- Lower shell of a toy's remote control. It holds two AA cells (14.5 x 50.5 at most) side by side, lengthwise.
- Datum: underside z = 0, centre line x = 0; y runs to the front.
- Upper shell: meets it at z 19.5, y -52 to 51, with a lip 0.7 high. Three 2.3 tapping screws at (±13, 41.8) and (0, -44.5).
- Cell door: 1.5 thick, y -38 to 33.5, slides 1.5 forward to unhook at its tail. Its M2.5 screw at (0, 29) is undone at every change of cells, and stays in the door: it sits in a cup 8 across that reaches up to z 3.7, with a retaining washer 4.6 x 0.5 on top.
- Circuit board: underside at z 22.5, to be propped near (±17, 33).
- Side grips: y -37.5 to 2.5, from x ±17 outward.
- Round side caps: 19 across, axis y 28, z 19.5.
- Infrared lamp: 5 across, through the front at z 19.5.
- The handle is at most 55 wide. 200,000 a year.

The cells set the shape. Each needs 14.7 mm of width and, with contacts and springs, 55.6 mm of length, so the bay is 29.4 mm wide and fits a 48 mm handle. It opens downward and is 17 mm deep.

I mould the shell in ABS, 1.5 mm thick. The bay is formed from outside and the rest from inside, so both draw along z. A 1.2 mm divider parts the cells. The contacts stand on 1 mm ledges, clear of the floor's 0.75 mm fillet, and two slots pass their tails to the inside.

For the door there is a lug at the tail with a window behind it, and a boss for a heat-set insert. The insert goes in from inside against a shoulder, so the screw pulls it tighter.

Grips, side caps and lamp all cross the seam, so this half has half of each opening, and ribs that shut grips and caps in. The grip windows lean 3° where the mould's two sides meet. Two slim posts prop the board.

The part in CadQuery (millimetres):

```python
"""Handset bottom."""

import math
import cadquery as cq


def both(half):
    """A closed outline from its right half, bottom to top."""
    return half + [(-p[0], *p[1:]) for p in reversed(half) if p[0]]


def pair(*points):
    """Each point and its mirror image."""
    return [(k * p[0], *p[1:]) for p in points for k in (-1, 1)]


def rect(u0, u1, v0, v1, r=0):
    return [(u0, v0, r), (u1, v0, r), (u1, v1, r), (u0, v1, r)]


def around(at, w, h, r=0):
    return rect(at[0] - w / 2, at[0] + w / 2, at[1] - h / 2, at[1] + h / 2, r)


def sin(angle):
    return math.sin(math.radians(angle))


def cos(angle):
    return math.cos(math.radians(angle))


def tan(angle):
    return math.tan(math.radians(angle))


LEFT, RIGHT = 1, -1  # +x and -x, as seen from the front
XY, XZ, YZ = cq.Plane.XY(), cq.Plane.XZ(), cq.Plane.YZ()  # depth counts toward +z, -y and +x
WALL = 1.5
RIB = 1.2
DRAFT = 0.6
SKIN_DRAFT = 2
SHUT_OFF = 3
GAP = 0.15
THROUGH = 2.5
SPIGOT_D, SPIGOT_H, WELL_D, SEAT = 4.6, 1, 5, 2.5
THIN_RIB = 1.1
FILLET = WALL / 2
ROOT_FILLET = 0.4
REBATE = (0.67, 2)
REBATE_H = 0.8
LOFT_ANGLES = (0, 6, 13, 21, 29, 37, 45, 53, 61, 69, 76, 82, 87)  # of the sections, from outline to summit
SEAM_Z, DECK_Y = 19.5, 28  # handset: height of its seam, middle of its key deck
SEAM = cq.Plane.XY((0, 0, SEAM_Z))
# summit, height, outline
DECK = ((0, DECK_Y), 17.5, both([(0, 5, 2.8), (15, 7.5, 2.8), (26.5, 16, 2.8), (30, 28, 2.8), (26.5, 40, 2.8), (15, 48.5, 2.8), (0, 51, 2.8)]))
HANDLE_OUTLINE = both([(0, -52), (12, -50.5), (20.5, -44), (24, -30), (23, -15), (20.7, 0), (19, 13), (12, 22), (0, 24)])
HANDLE_BACK = ((0, -18), 18.6, [(*p, 4) for p in HANDLE_OUTLINE])
CAP_BAR_W = 8
CELL_PITCH = 14.7
BAY_L = 55.6
BAY_DEEP = 17
CONTACT_T = 0.5
CONTACT_W = 10
TAIL_W = 3.4
CONTACT_FOOT = 1  # the contacts stand on ledges, clear of the floor's fillet
# (end of the bay, middle, width) of each contact; the two single ones lie at the +x end
CONTACTS = [(1, -CELL_PITCH / 2, CONTACT_W), (1, CELL_PITCH / 2, CONTACT_W), (-1, 0, CONTACT_W + CELL_PITCH)]
COVER_SLIDE = 1.8
CAPTIVE_SCREW_D, RETAINER = 2.5, (4.6, 0.5)  # thread; the washer on the waist
INSERT_D, INSERT_L, INSERT_SUNK = 3.5, 4, 3.8  # a heat-set insert M2.5 at the root of its knurl, which is 3.9 across
HANDSET_BAY = cq.Plane((0, -4.3, BAY_DEEP), (0, 1, 0), (0, 0, -1))
HANDSET_COVER_ENDS = (-38, 33.5)
HANDSET_COVER_SCREW = (0, 29)
COVER_CUP = 3.7
HANDSET_LOCK = cq.Plane.XY((*HANDSET_COVER_SCREW, COVER_CUP))
HANDSET_CATCH = cq.Plane((0, HANDSET_COVER_ENDS[0], 0), (1, 0, 0), (0, 0, -1))
KEY_BOARD_Z = 22.5
KEY_BOARD_POSTS = pair((17, 33))
HANDSET_SCREWS = pair((13, 41.8)) + [(0, -44.5)]
EMITTER_Y = 44.5
CAP_R, CAP_INNER, CAP_RIM_D, CAP_RIM_X = 9.5, 23, 22, 28
GRIP_ENDS, GRIP_TAB_X = (-37.5, 2.5), 15.6
GRIP_BOTTOM = [(17, GRIP_ENDS[1], 1.5), (18.5, GRIP_ENDS[0], 1.5)]


def pillow(form, inset=0, past=0):
    """Half of a sculpted body, lofted from its outline to its summit. inset moves its skin inward; past carries it beyond the parting."""
    summit, high, corners = form
    summit, high, count = cq.Vector(summit), high - inset, min(2 * len(corners), 32)
    points = [cq.Vector(p) for p in corners]
    way = (points[1] - points[0]).normalized() + (points[0] - points[-1]).normalized()
    rim = cq.Edge.makeSpline(points + points[:1], tangents=[way.normalized()] * 2, scale=False)
    rays = []
    for k in range(count):
        p, t = rim.positionAt(k / count), rim.tangentAt(k / count)
        rays.append((cq.Vector(p.x, p.y) + cq.Vector(-t.y, t.x).normalized() * inset - summit, p.z))
    sections, half = [], count // 2
    for angle in LOFT_ANGLES:
        ring = []
        for ray, n in rays:
            out, up = (v / (cos(angle) ** n + sin(angle) ** n) ** (1 / n) for v in (cos(angle), sin(angle)))
            up = 1 if angle == LOFT_ANGLES[-1] else up
            out *= 1 - tan(SKIN_DRAFT) * up * high / ray.Length
            ring.append(summit + ray * out + cq.Vector(0, 0, SEAM_Z + past - up * (high + past)))
        ways = [((ring[k + 1] - ring[k - 1]) * 8 - (ring[k + 2] - ring[k - 2])) * (1 / 12) for k in (0, half)]
        arcs = (ring[:half + 1], ways), (ring[half:] + ring[:1], ways[::-1])
        sections.append(cq.Wire.assembleEdges([
            cq.Edge.makeSpline(through, tangents=ends, parameters=list(range(half + 1)), scale=False)
            for through, ends in arcs
        ]))
    return cq.Workplane(obj=cq.Solid.makeLoft(sections))


def outline(path, points, grow=0):
    """Draws a convex outline through corners (u, v, radius), grown all round."""
    corners = [(cq.Vector(p[0], p[1]), p[2]) for p in points]
    if sum(a.cross(b).z for (a, _), (b, _) in zip(corners, corners[1:] + corners[:1])) < 0:
        corners.reverse()
    bends = []
    for k, (p, r) in enumerate(corners):
        a, b = (p - corners[k - 1][0]).normalized(), (corners[(k + 1) % len(corners)][0] - p).normalized()
        half = math.atan2(a.cross(b).z, a.dot(b)) / 2
        out = cq.Vector((a + b).y, -(a + b).x).normalized()
        p, r = p + out * (grow / math.cos(half)), max(r + grow, 0) if r else 0
        reach = r * math.tan(half)
        bends.append((p - a * reach, p - out * (r / math.cos(half) - r), p + b * reach))
    pen = bends[-1][2]
    path = path.moveTo(pen.x, pen.y)
    for start, middle, end in bends:
        if (start - pen).Length > 1e-4:
            path = path.lineTo(start.x, start.y)
        if (end - start).Length > 1e-4:
            path = path.threePointArc((middle.x, middle.y), (end.x, end.y))
        pen = end
    return path.close()


def prism(plane, points, start, end, draft=0, grow=0):
    """An outline extruded from depth start to depth end; it widens on the way by draft."""
    if draft > 0:
        start, end, grow = end, start, grow + abs(end - start) * tan(draft)
    way, length = math.copysign(1, end - start), abs(end - start)
    base = cq.Plane(plane.origin + plane.zDir * start, plane.xDir * way, plane.zDir * way)
    return outline(cq.Workplane(base), [(way * p[0], *p[1:]) for p in points], grow).extrude(length, taper=abs(draft))


def rod(plane, at, d, start, end, draft=0):
    """A round feature, d across at depth start; it widens toward depth end by draft."""
    way, length = math.copysign(1, end - start), abs(end - start)
    base = cq.Plane(plane.toWorldCoords((at[0], at[1], start)), plane.xDir * 0.8 + plane.yDir * 0.6, plane.zDir * way)
    if draft:
        solid = cq.Solid.makeCone(d / 2, d / 2 + length * tan(draft), length)
    else:
        solid = cq.Solid.makeCylinder(d / 2, length)
    return cq.Workplane(obj=solid.moved(cq.Location(base)))


def rib(points, deep=45):
    """A rib from the parting to the shell."""
    return prism(SEAM, points, 0.5, -deep, DRAFT)


def seam_slab(form, inset):
    """A slice about the parting, as deep as the rebate, inset under the skin."""
    face = pillow(form, inset).faces(">Z").translate((0, 0, -REBATE_H)).val()
    return cq.Workplane(obj=cq.Solid.extrudeLinear(face, cq.Vector(0, 0, REBATE_H + 0.4)))


def seam_rebate():
    """In the room: the step that takes the other half's lip."""
    outer, inner = (seam_slab(DECK, inset).union(seam_slab(HANDLE_BACK, inset)) for inset in REBATE)
    return outer.cut(inner)


def cell_pocket(bay):
    """The bay, less its dividers and the lips that hold the contacts."""
    half, wide = BAY_L / 2, CELL_PITCH
    pocket = prism(bay, rect(-half, half, -wide, wide), 0, BAY_DEEP - WALL, DRAFT)
    for end, v in [(1, -wide), (1, 0), (1, wide), (-1, -wide), (-1, wide)]:
        pocket = pocket.cut(prism(bay, around((end * half, v), 3.1, 6.8), BAY_DEEP - WALL, -1, DRAFT))
    # the floor's outline and the uprights of the side walls
    pocket = pocket.edges().filter(
        lambda e: e.Center().z > BAY_DEEP - 0.01 or (abs(e.Center().x) > wide and e.Center().z > 4)
    ).fillet(FILLET)
    pocket = pocket.cut(prism(bay, around((0, 0), 36, RIB), 4.3, -1, DRAFT))
    # the divider's root
    pocket = pocket.edges(cq.selectors.BoxSelector((-1, -23, BAY_DEEP - 0.1), (1, 14.4, BAY_DEEP + 0.1))).fillet(ROOT_FILLET)
    for end, v, w in CONTACTS:
        pocket = pocket.union(prism(bay, around((end * (half - CONTACT_T / 2), v), CONTACT_T, w), CONTACT_FOOT, BAY_DEEP - WALL, DRAFT, CONTACT_FOOT * tan(DRAFT)))
    for _, v, _ in CONTACTS[:2]:
        pocket = pocket.union(prism(bay, around((half - 1, v), 2, TAIL_W + 1), 0, 2, DRAFT))  # the tails pass the fillet
    return pocket


def lock_well(lock):
    """Under a cover: room for the retaining washer and for the screw's thread, as they slide off with it."""
    washer, thread = RETAINER[0] / 2 + 0.15, CAPTIVE_SCREW_D / 2 + 0.2
    return prism(lock, rect(-washer, washer, -washer, washer + COVER_SLIDE, washer - 0.05), -0.5, RETAINER[1] + 0.15).union(
        prism(lock, rect(-thread, thread, -thread, thread + COVER_SLIDE, thread - 0.05), -0.5, INSERT_SUNK, -DRAFT))


def round_the_bay(form):
    """The room that the cell bay leaves in deck or handle."""
    # The bay's walls and floor.
    block = prism(HANDSET_BAY, around((0, 0), BAY_L + 2.6, 2 * CELL_PITCH + 2.6, FILLET + WALL), -WALL, BAY_DEEP + 5, DRAFT)
    block = block.edges(">Z").fillet(2)
    room = pillow(form, WALL, 1).cut(block)
    # the corners between block and skin, clear of the deck's summit
    return room.edges().filter(lambda e: e.Center().z < SEAM_Z - 0.1 and e.Center().y < 26).fillet(FILLET)


def grip_window(k=1, grow=0):
    """What lies outside a grip's inner edge, under the seam; all its edges lean for draft."""
    corners = [(40, GRIP_ENDS[1], 0), *GRIP_BOTTOM, (40, GRIP_ENDS[0], 0)]
    corners = [(k * x, y + math.copysign(tan(SHUT_OFF), y) * (20 - x), r) for x, y, r in corners]
    return prism(SEAM, corners, 0.8, -SEAM_Z, -SHUT_OFF, grow + 0.8 * tan(SHUT_OFF))


(tail, head), (x, y) = HANDSET_COVER_ENDS, HANDSET_COVER_SCREW

# skin
skin = pillow(DECK).union(pillow(HANDLE_BACK))
below_seam = cq.Workplane("XY").box(200, 200, SEAM_Z, centered=(True, True, False))
for k in (LEFT, RIGHT):  # the rim round a side cap; its face leans for draft
    rim_plane = cq.Plane((k * CAP_RIM_X, DECK_Y, SEAM_Z), (0, 1, 0), (-k, 0, tan(SHUT_OFF)))
    skin = skin.union(rod(rim_plane, (0, 0), CAP_RIM_D, 0, 7, 8).intersect(below_seam))
skin = skin.union(prism(XY, rect(-CELL_PITCH - WALL, CELL_PITCH + WALL, tail - WALL, head + 3.2, 5), 0, 12, DRAFT))
recess = prism(XY, rect(-CELL_PITCH - 0.2, CELL_PITCH + 0.2, tail, head + 1.7, 3.5), WALL, -1)
recess = recess.union(prism(XY, around((x, y + 0.8), 8.4, 10, 4.1), COVER_CUP, 0, DRAFT))
catch_lug = prism(HANDSET_CATCH, rect(-3, 3, -1.6, 1), 0, -WALL - 1)
skin = skin.cut(recess.cut(catch_lug)).cut(cell_pocket(HANDSET_BAY)).cut(lock_well(HANDSET_LOCK))
for p in HANDSET_SCREWS:  # the wells that the screw heads lie in
    skin = skin.cut(rod(SEAM, p, WELL_D, -SEAT, -45, DRAFT))

# room
room = round_the_bay(DECK).union(round_the_bay(HANDLE_BACK))
for _, v, _ in CONTACTS[:2]:  # a slot through the bay's floor for each contact's tail
    room = room.union(prism(HANDSET_BAY, around((BAY_L / 2 - 0.6, v), 1.2, TAIL_W + 0.4), -WALL - 1, 0.5))
room = room.cut(prism(XY, rect(-CELL_PITCH - WALL, CELL_PITCH + WALL, tail - 1.3, head + 3, 5), 2 * WALL, -1))
room = room.cut(prism(XY, rect(x - 5.6, x + 5.6, y - 7, y + 7, 3), COVER_CUP + 2, 0, DRAFT))

# the insert is set from inside, against a shoulder that the screw draws it onto
room = room.cut(prism(HANDSET_LOCK, rect(-3.4, 3.4, -3.4, 2.6 + COVER_SLIDE, 3.3), INSERT_SUNK + INSERT_L, 0, DRAFT))
room = room.union(rod(HANDSET_LOCK, (0, 0), INSERT_D - 0.1, INSERT_SUNK, INSERT_SUNK + INSERT_L + 1, DRAFT))
room = room.union(prism(HANDSET_CATCH, rect(-3.6, 3.6, -4.6, 0.1), 0.1 - WALL, -BAY_DEEP - WALL - 0.5, DRAFT))
for p in KEY_BOARD_POSTS:
    room = room.cut(rod(XY, p, 3, SEAM_Z + 0.5, 0, DRAFT))

# the wells' walls, each with a socket for the other half's boss
for p in HANDSET_SCREWS:
    room = room.cut(rod(SEAM, p, WELL_D + 2 * RIB, 0.5, -45, DRAFT))
for p in HANDSET_SCREWS:
    room = room.union(rod(SEAM, p, SPIGOT_D + 0.2, 0.8, -SPIGOT_H).union(rod(SEAM, p, THROUGH, 0, -SEAT - 1)))

for u, v in pair((GRIP_TAB_X + RIB / 2, GRIP_ENDS[0] - 2.5), (GRIP_TAB_X + RIB / 2, GRIP_ENDS[1] + 2.5)):  # ribs that trap the grips' tongues
    room = room.cut(rib(around((u + math.copysign(2.4, u), v), 9.4, RIB), 20))

# the hole of a side cap at each end of x, and notched ribs that trap its bar
for k in (LEFT, RIGHT):
    room = room.union(rod(YZ, (DECK_Y, SEAM_Z), 2 * (CAP_R + GAP), k * (CAP_INNER - 1), k * 70))
    for end in (DECK_Y - CAP_R - 1.4, DECK_Y + CAP_R + 1.4):
        notch = prism(SEAM, around((k * (CAP_INNER + RIB / 2), end), RIB + 0.2, 3), 1, -(CAP_BAR_W / 2 + 0.15))
        room = room.cut(rib(around((k * (CAP_INNER + 2.9), end), 12, THIN_RIB)).cut(notch))

for k in (LEFT, RIGHT):
    room = room.union(grip_window(k, 2 * GAP))
room = room.union(rod(XZ, (0, SEAM_Z), 5.2, -EMITTER_Y, -60))
room = room.union(seam_rebate())

piece = skin.cut(room)
for p in KEY_BOARD_POSTS:
    piece = piece.union(rod(XY, p, 2.8, SEAM_Z - 0.5, KEY_BOARD_Z, -DRAFT))

result = piece
```
